- The face on which a robot's grippers are mounted; it turns with the last reducer.
- Tool side: ISO 9409-1-63-4-M6, with an 80 mm rim, a 40 mm recess 6 mm deep, four M6 on a 63 mm circle and a 6 mm pin hole.
- Datum for the rest: the reducer's output face, heights toward the tool.
- Output ring: 71.96 mm, eight M4 threads on a 62 mm circle from 22.5°, a 3 mm dowel at 90°. Fixed screw heads round it reach −4. A 54 × 1 mm O-ring in its face, in a groove that reaches out to 56.3 mm, seals on the flange. Inside is a free well, 36 mm wide and 5 mm deep.
- A fixed tube of 17.94 mm ends at +0.1; a 24 × 3 mm lip seal on it keeps grease in.
- A connector shell with an M20×1 thread, 3 mm long, and a head of 23.6 × 1.3 mm must lie below the recess floor.
- Zero gauge: 3 mm pins at +4, at 45° and 225°.
- Loads: 73 N m turning, 64 N m bending, 200 N.
- Grippers change often. 400 a year.

Frequent gripper changes wear threads and pin hole, so the flange is steel C45, turned and nickel plated.

The plate is 10 mm thick, which gives the M6 threads ten turns. They run through, so a tool screw must not enter more than 10 mm or it meets the reducer. The M4 heads sink into counterbores 4.4 mm deep, with 5.6 mm under them. Each screw must clamp with 73 / (8 × 0.031 × 0.15) = 2.0 kN.

Under the recess 4 mm of plate remain, and the connector head takes 1.5 mm of them, which leaves too little for the seal. A 29 mm boss therefore reaches 4 mm into the reducer's well and holds it there. The connector head lies in a further recess, 24 mm wide and 1.5 mm deep. Its thread has a land of 3.5 mm, of which the shell uses just under 3 mm, so the pull on the shell must be tested.

The rim runs down 2.5 mm round the output ring as a pilot and stays 1.5 mm above the fixed screw heads.

The model, in build123d:

```python
"""Tool flange. z = 0 is the actuator's face on its housing; the reducer's output face, the brief's datum, is at z = 34, and the tool is toward +z."""

import math
from dataclasses import dataclass
from build123d import *

FIT, PILOT_FIT = 0.04, 0.1  # play of a seat in an actuator, and of a pilot in a casting, taken off the shaft
PRESS = (0.015, 0.02)
LEAD = 0.5  # lead-in chamfer
EDGE_BREAK = 0.4  # cut edges that a hand meets
LIP_ANGLE = 25  # of the cone over which a lip seal goes on
THREAD = {2.5: (0.45, 2.05, 2.9, 4.5, 2), 3: (0.5, 2.5, 3.4, 5.5, 2.5), 4: (0.7, 3.3, 4.5, 7, 3), 5: (0.8, 4.2, 5.5, 8.5, 4), 6: (1, 5, 6.6, 10, 5), 8: (1.25, 6.8, 9, 13, 6), 10: (1.5, 8.5, 11, 16, 8)}
WASHER = {6: (11, 1.6, 7.4), 8: (15, 1.6, 9.5)}  # captive washers of ISO 7092 size under the heads that bear on a casting: outside, thickness, hole in the casting


@dataclass(frozen=True)
class Ring:
    """Screws on a bolt circle."""
    pcd: float
    count: int
    m: float
    length: float
    start: float = 0
    skip: tuple = ()
    dowels: tuple = ()  # a dowel stands after each of these screws; they are not opposite, so that the parts go together one way only

    @property
    def points(self):
        return [polar(self.pcd / 2, self.start + 360 * k / self.count) for k in range(self.count) if k not in self.skip]

    @property
    def dowel_points(self):
        return [polar(self.pcd / 2, self.start + 360 * (k + 0.5) / self.count) for k in self.dowels]


def polar(radius, angle):
    return radius * math.cos(math.radians(angle)), radius * math.sin(math.radians(angle))


@dataclass(frozen=True)
class Board:
    """An encoder board, with the slit disc and the hub that go with it."""
    name: str
    inner: float  # radii of the board
    outer: float
    screw_radius: float
    disc: float  # diameters of the slit disc
    disc_bore: float
    hub: float

    screws = property(lambda b: [polar(b.screw_radius, angle) for angle in BOARD_SCREWS])


NARROW_BOARD = Board("narrow", 20, 32, 28.5, 49, 33, 38)
LEAD_ANGLE = 40  # the motor's leads leave the cap here, and the encoder's in the mirrored place
BOARD_SCREWS = (90, 270)
BOARD_T, BOARD_LIFT, DISC_GAP, DISC_T = 1.6, 2, 4.4, 1
COLLAR_T = 6
COLLAR_STEP = 1.5
BRAKE_GAP = 0.05
BRAKE_FLANGE = 3
CAP_PILOT = 1
BRAKE_LEAD = 1.5
NOSE = 3
HOLD_START, CLOCK_ANGLE = 60, 120  # degrees: the screws that close an actuator, and the dowel that clocks it in its housing


@dataclass(frozen=True)
class Actuator:
    """One size of hollow actuator. z runs toward the output, from the face that sits on the housing."""
    size: int
    dia: float  # strain wave gear of the hat type, with its cross-roller bearing
    mount: Ring
    hold: tuple  # thread and length of the three screws that keep the reducer on the frame
    out_dia: float
    output: Ring
    dowel: int
    spline: float
    plug: float
    wave_w: float
    wave: Ring
    hat_t: float
    roller: float
    ring_top: float
    out_z: float
    flange_t: float  # motor frame
    body: float
    hub: float
    rear: Ring
    bearing: tuple  # number, bore, outside, width
    span: float
    seal: tuple  # outside, width
    bore: float
    key: tuple  # width, height, depth in the shaft, length
    stator: float  # frameless motor
    rotor: float
    yoke: float
    stack: float
    winding: float
    iron: tuple  # width of a tooth, depth of the iron behind the slots
    brake: tuple  # thickness of end plate, disc, armature and field core
    tube: tuple  # outside, inside, and the depth a side of its lead-in for the seals (ISO 6194)
    tube_seal: tuple  # outside, width
    cord: float  # O-rings
    web: float  # thickness of the part on the output, here the flange's plate
    board: Board
    motor: str
    torque: float
    lead: float  # the motor's lead of four FEP cores
    grams: tuple  # of the parts of reducer, motor and brake
    boss: float = 0  # the tube's outer seal lies this far inside the reducer
    cap: float = 18  # height of the rear cap

    shaft = property(lambda a: a.bearing[1])
    journal = property(lambda a: a.shaft + PRESS[a.shaft > 30])
    keyed = property(lambda a: a.shaft - 0.2)  # bore of rotor yoke and brake hub
    yoke_seat = property(lambda a: a.keyed + PRESS[a.shaft > 30])
    rear_dia = property(lambda a: a.body - 0.4)  # frame, brake and cap behind the pilot
    shoulder = property(lambda a: a.shaft + (a.bearing[2] - a.shaft) / 4)
    collar = property(lambda a: a.wave.pcd + 2 * a.wave.m + 1)
    hat_z = property(lambda a: a.flange_t + a.hat_t)
    spigot_z = property(lambda a: a.hat_z - 1.5)
    roller_z = property(lambda a: (a.hat_z + a.ring_top) / 2)
    heads_z = property(lambda a: a.ring_top + a.mount.m + 1.5)
    wave_z = property(lambda a: a.out_z - 3 - a.wave_w)
    front_z = property(lambda a: a.wave_z - COLLAR_T - COLLAR_STEP)  # outer faces of the two bearings
    back_z = property(lambda a: a.front_z - 2 * a.bearing[3] - a.span)
    seal_z = property(lambda a: a.front_z - a.bearing[3] - 2 - a.seal[1])
    stack_z = property(lambda a: -a.winding)
    motor_z = property(lambda a: -2 * a.winding - a.stack)
    brake_z = property(lambda a: a.motor_z - 2)
    lining_z = property(lambda a: a.brake_z - a.brake[0] - BRAKE_GAP)
    armature_z = property(lambda a: a.lining_z - a.brake[1] - BRAKE_GAP)
    core_z = property(lambda a: a.armature_z - a.brake[2])  # released, the armature lies on the field core
    field_z = property(lambda a: a.core_z - a.brake[3])
    cap_z = property(lambda a: a.field_z + CAP_PILOT)
    frame_z = property(lambda a: a.cap_z + BRAKE_FLANGE)
    brake_hub_z = property(lambda a: a.core_z - 4)
    board_z = property(lambda a: a.field_z - BOARD_LIFT)
    disc_z = property(lambda a: a.board_z - BOARD_T - DISC_GAP)
    rear_z = property(lambda a: a.field_z - a.cap)
    tube_z = property(lambda a: a.out_z - a.boss + a.tube_seal[1] + 1)
    cone_z = property(lambda a: a.tube_z - 2)  # the tube's lead-in begins past the outer seal's lip
    tip_z = property(lambda a: a.cone_z + round(a.tube[2] / math.tan(math.radians(LIP_ANGLE)), 1))
    hub_z = property(lambda a: a.field_z - 0.5)
    tail = property(lambda a: a.shaft - 2)  # the shaft's end, under the encoder hub
    tail_z = property(lambda a: a.disc_z - DISC_T)
    spigot = property(lambda a: a.tube_seal[0] + 2)
    nose_z = property(lambda a: a.wave_z + NOSE)
    key_z = property(lambda a: (a.brake_hub_z + 2, a.brake_hub_z + 2 + a.key[3]))
    lock_z = property(lambda a: a.stack_z - a.stack / 2)
    grommet = property(lambda a: math.ceil(a.lead + 4))  # the cap's hole for the leads of motor and brake
    beside = property(lambda a: (a.lead + BRAKE_LEAD) / 2 + 0.25)  # the brake's lead from the motor's
    lead_x = property(lambda a: (a.stator - a.grommet - 1) / 2)
    lining = property(lambda a: 2 * a.lead_x - a.lead - 3)  # diameter of the brake's disc and coil, inside the lead
    lead_points = property(lambda a: [polar(a.lead_x, LEAD_ANGLE), polar(a.board.screw_radius, 180 - LEAD_ANGLE)])  # motor and brake, then encoder
    output_hole = property(lambda a: WASHER[a.output.m][2] if a.output.m in WASHER else THREAD[a.output.m][2])  # wide enough for a back-facing cutter
    hold_ring = property(lambda a: Ring(a.mount.pcd, 3, *a.hold, HOLD_START))
    clock_at = property(lambda a: polar(a.mount.pcd / 2, CLOCK_ANGLE))
    tube_ring = property(lambda a: Ring(a.tube[0] + 8, 3, 2.5, 6, 30))
    dowel_at = property(lambda a: polar(a.output.pcd / 2, 90))
    face_ring = property(lambda a: a.spline + 2 * a.cord + 2)  # mean diameters of the O-rings
    hat_ring = property(lambda a: a.out_dia + 2 * a.cord + 2)
    pilot_groove = property(lambda a: (a.body - round(3.1 * a.cord) / 2, -4 - 1.3 * a.cord, -4))  # its diameter and its two walls
    output_seal = property(lambda a: (a.out_dia + 4 * a.cord + 1, 2 * a.cord + 2))  # outside, width
    bearing_seat = property(lambda a: a.bearing[2] - PRESS[a.bearing[2] > 50])
    grease_m = property(lambda a: 8 if a.web >= 10 else 6)  # grease ways, of which this flange has none: thread, bore, height, and their mouths over the wave bearing
    grease_way = property(lambda a: a.grease_m - 2)
    grease_z = property(lambda a: a.out_z + (a.web + SPOT) / 2)
    grease_points = property(lambda a: pair(a.spline - 12))
    out_pilot = property(lambda a: a.out_dia + PILOT_FIT - FIT)  # the bore that takes the bought output ring


A20 = Actuator(20, 90, Ring(84, 12, 3, 35, 15), (3, 25), 72, Ring(62, 8, 4, 12, 22.5), 3, 51, 39, 9, Ring(31, 4, 2.5, 8, 45), 3, 2.5, 27, 34,
               8, 76, 43, Ring(71, 3, 2.5, 30, 90), (6805, 25, 37, 7), 10, (33, 4), 20, (3, 3, 1.3, 18), 66, 52, 48, 14, 4, (3.4, 2), (2, 2.3, 2.1, 9.5),
               (18, 14.5, 1), (24, 3), 1, 10, NARROW_BOARD, "0.3 kW 0.9 N m 2 A", 0.9, 4,
               ((100, 275, 22, 340, 58), (124, 50, 32), (208, 26, 35, 17, 41)), boss=4, cap=16)
DOWEL_DEPTH = 5
DOWEL_RUN = 0.6
DOWEL_GRIP = 0.02
SPOT = 1.5
MARK = (4, 4.5)
WRIST_MARK = (3, 3)
TOOL_RIM, TOOL_RECESS, TOOL_RECESS_DEPTH, TOOL_PIN = 80, 40, 6, 6
TOOL_RING = Ring(63, 4, 6, 0, 45)
TOOL_SINK, TOOL_COUNTERBORE = 4.4, 8
TOOL_BOSS, TOOL_THREAD, TOOL_HEAD = 29, 20, (24, 1.5)  # the boss behind the flange; the M20x1 thread of the socket in it, and the recess for its head


def chamfered(points):
    """An outline whose corners (u, v, c) are cut back by c."""
    out = []
    for k, p in enumerate(points):
        if len(p) == 2:
            out.append(p)
            continue
        for q in (points[k - 1], points[(k + 1) % len(points)]):
            share = p[2] / math.dist(p[:2], q[:2])
            out.append((p[0] + (q[0] - p[0]) * share, p[1] + (q[1] - p[1]) * share))
    return out


def turn(points, plane=Plane.XY, mode=Mode.ADD):
    """Revolves an outline of (radius, z) about the plane's normal."""
    with BuildSketch(Plane(plane.origin, plane.x_dir, -plane.y_dir)) as outline:
        Polygon(*chamfered(points), align=None)
    return revolve(outline.sketch, Axis(plane.origin, plane.z_dir), mode=mode)


def rods(points, dia, z0, z1, plane=Plane.XY, mode=Mode.SUBTRACT):
    """Plain holes, or pins, between two heights."""
    with Locations(plane), Locations(*[(x, y, (z0 + z1) / 2) for x, y in points]):
        Cylinder(dia / 2, abs(z1 - z0), mode=mode)


def break_mouths(points, dia, z):
    """Breaks the edges of holes in the top face at z."""
    with Locations(*[(x, y, z - EDGE_BREAK) for x, y in points]):
        Cone(dia / 2, dia / 2 + EDGE_BREAK, EDGE_BREAK, align=(Align.CENTER, Align.CENTER, Align.MIN), mode=Mode.SUBTRACT)


def cut_dowel_hole(a, plane=Plane.XY):
    rods([a.dowel_at], a.dowel - DOWEL_GRIP, a.out_z - 1, a.out_z + DOWEL_DEPTH + DOWEL_RUN, plane)


def cut_marks(places, size=MARK):
    """The reamed holes that give an axis's zero."""
    for place in places:
        rods([(0, 0)], size[0], 1, -size[1], place)


def round_places(radius, z, angle, along=1):
    """Two opposite places on a turned ring, with x along its axis."""
    return [Plane((*polar(radius, a), z), (0, 0, along), (*polar(1, a), 0)) for a in (angle, angle + 180)]


WRIST_MARK_ANGLE = 45
TOOL_Z = A20.out_z + A20.web
TOOL_PIN_AT = (TOOL_RING.pcd / 2, 0)
TOOL_FLOOR = TOOL_Z - TOOL_RECESS_DEPTH
TOOL_SEAT = TOOL_FLOOR - TOOL_HEAD[1]
TOOL_MOUTHS = ((A20.output.points, TOOL_COUNTERBORE), (TOOL_RING.points, TOOL_RING.m), ([TOOL_PIN_AT], TOOL_PIN))  # the holes in the tool face
TOOL_MARKS = round_places(TOOL_RIM / 2, A20.out_z + 4, WRIST_MARK_ANGLE)


def tool_face_outline(bore):
    """From that bore through the two recesses, and down the rim."""
    head, rim = TOOL_HEAD[0] / 2, TOOL_RIM / 2 - 0.01
    return [(bore / 2, TOOL_SEAT), (head, TOOL_SEAT), (head, TOOL_FLOOR, EDGE_BREAK), (TOOL_RECESS / 2, TOOL_FLOOR), (TOOL_RECESS / 2, TOOL_Z, LEAD), (rim, TOOL_Z, 1), (rim, A20.heads_z, LEAD)]


def tool_flange_outline():
    """The pilot on the output, and the boss that holds the tube's seal behind the socket."""
    a, boss, seal = A20, TOOL_BOSS / 2, A20.tube_seal[0] / 2
    pilot, tip = a.out_pilot / 2, a.out_z - a.boss
    return [(pilot, a.heads_z, LEAD), (pilot, a.out_z), (boss, a.out_z), (boss, tip, LEAD), (seal, tip, LEAD), (seal, a.tube_z - 1), (TOOL_THREAD / 2, a.tube_z - 1), *tool_face_outline(TOOL_THREAD)]


def pair(pitch, at=(0, 0)):
    return [(at[0] + u * pitch / 2, at[1]) for u in (-1, 1)]


a = A20
with BuildPart() as flange:
    turn(tool_flange_outline())
    rods(a.output.points, THREAD[a.output.m][2], a.out_z - 1, TOOL_Z)
    rods(a.output.points, TOOL_COUNTERBORE, TOOL_Z - TOOL_SINK, TOOL_Z + 1)
    rods(TOOL_RING.points, TOOL_RING.m, a.out_z - 1, TOOL_Z + 1)
    rods([TOOL_PIN_AT], TOOL_PIN, a.out_z - 1, TOOL_Z + 1)
    for points, dia in TOOL_MOUTHS:
        break_mouths(points, dia, TOOL_Z)
    cut_dowel_hole(a)
    cut_marks(TOOL_MARKS, WRIST_MARK)

result = flange.part
```
